Design the support that holds a 131 × 276 mm solar panel out from the plywood side of a desert rover, with the panel's plane at 62 degrees to the side. Taking the line where the two planes meet as datum, the panel's near edge lies 8 mm out along its own plane and its far edge 139 mm; it has two M3 holes on its centre line, at 13 and 134 mm. Two M4 screws come through the side from within, at 24 and 44 mm from the same line. A passer-by may knock the far edge with 50 N, square to the panel. Twenty are needed a year.

One folded strip does the job: a foot on the board and an arm across the panel's back, laser-cut from 3 mm 5052 aluminium and bent to 62 degrees with a 3 mm inside radius.

The knock decides the section. About the inner foot screw it has a lever of 126 mm, so 6.3 N m. The strip is 40 mm wide, less a 5.4 mm hole, which gives 122 MPa against a yield of about 160. Toward the tip the moment fades, so the arm tapers to 14 mm there.

The foot is 52 mm long and its two holes take clinch nuts, because the screws come from inside and nobody can hold a nut behind the panel. The panel hole at 13 mm lies just beyond the bend and would be pulled oval, so the holes are drilled after folding.

The part in build123d (millimetres):

```python
"""Flank bracket. A V behind each flank panel: the foot lies on the board, the arm across the panel's back"""

from math import cos, radians, sin, tan
from build123d import *

SHEET = 2  # only the default of folded(), this bracket is FLANK_THICK thick; the inside bend radius is one thickness
CLEAR = {3: 3.4, 4: 4.5, 5: 5.5}  # clearance holes by screw size
CLINCH_HOLE = 5.4
PANEL_WIDE = 131
SIDE_HOLE = 5
FLANK_FIRST_GAP = 8
FLANK_OPEN = 62
FLANK_THICK, FLANK_WIDE, FLANK_TIP, FLANK_FOOT, FLANK_BOLTS = 3, 40, 14, 52, (24, 44)
SIDES = (-1, 1)


def polar(radius, angle, centre=(0, 0)):
    return (centre[0] + radius * cos(radians(angle)), centre[1] + radius * sin(radians(angle)))


def folded(points, wall=SHEET, plane=Plane.XZ):
    """Section of a sheet whose middle runs through the points."""
    with BuildSketch(plane) as section:
        with BuildLine():
            FilletPolyline(*points, radius=1.5 * wall)
        trace(line_width=wall)
    return section.sketch


def holes(spots, d, plane=Plane.XY):
    """Circles to cut through a piece."""
    with BuildSketch(plane) as circles:
        with Locations(*spots):
            Circle(d / 2)
    return circles.sketch


PANEL_SIDE_HOLES = [(k * (PANEL_WIDE / 2 - SIDE_HOLE), 0) for k in SIDES]
FLANK_ARM = Plane(origin=(0, 0, 0), x_dir=(cos(radians(FLANK_OPEN)), 0, sin(radians(FLANK_OPEN))), z_dir=(-sin(radians(FLANK_OPEN)), 0, cos(radians(FLANK_OPEN))))
FLANK_MIDDLE = FLANK_FIRST_GAP + PANEL_WIDE / 2
FLANK_PANEL_HOLES = [(FLANK_MIDDLE + x, 0) for x, _ in PANEL_SIDE_HOLES]

knee, tip = (FLANK_THICK / 2 / tan(radians(FLANK_OPEN / 2)), FLANK_THICK / 2), FLANK_FIRST_GAP + PANEL_WIDE
with BuildPart() as bracket:
    extrude(folded([(FLANK_FOOT, knee[1]), knee, polar(tip - knee[0], FLANK_OPEN, knee)], FLANK_THICK), FLANK_WIDE / 2, both=True)
    with BuildSketch(FLANK_ARM):
        Polygon((FLANK_BOLTS[0], FLANK_WIDE / 2), (tip + 1, FLANK_TIP / 2), (tip + 1, FLANK_WIDE / 2), align=None)
        mirror(about=Plane.XZ)
        with Locations(*FLANK_PANEL_HOLES):
            Circle(CLEAR[3] / 2)
    extrude(amount=-FLANK_THICK, mode=Mode.SUBTRACT)
    fillet(bracket.edges().filter_by(Axis.Z), 4)
    extrude(holes([(x, 0) for x in FLANK_BOLTS], CLINCH_HOLE), FLANK_THICK, mode=Mode.SUBTRACT)

result = bracket.part
```
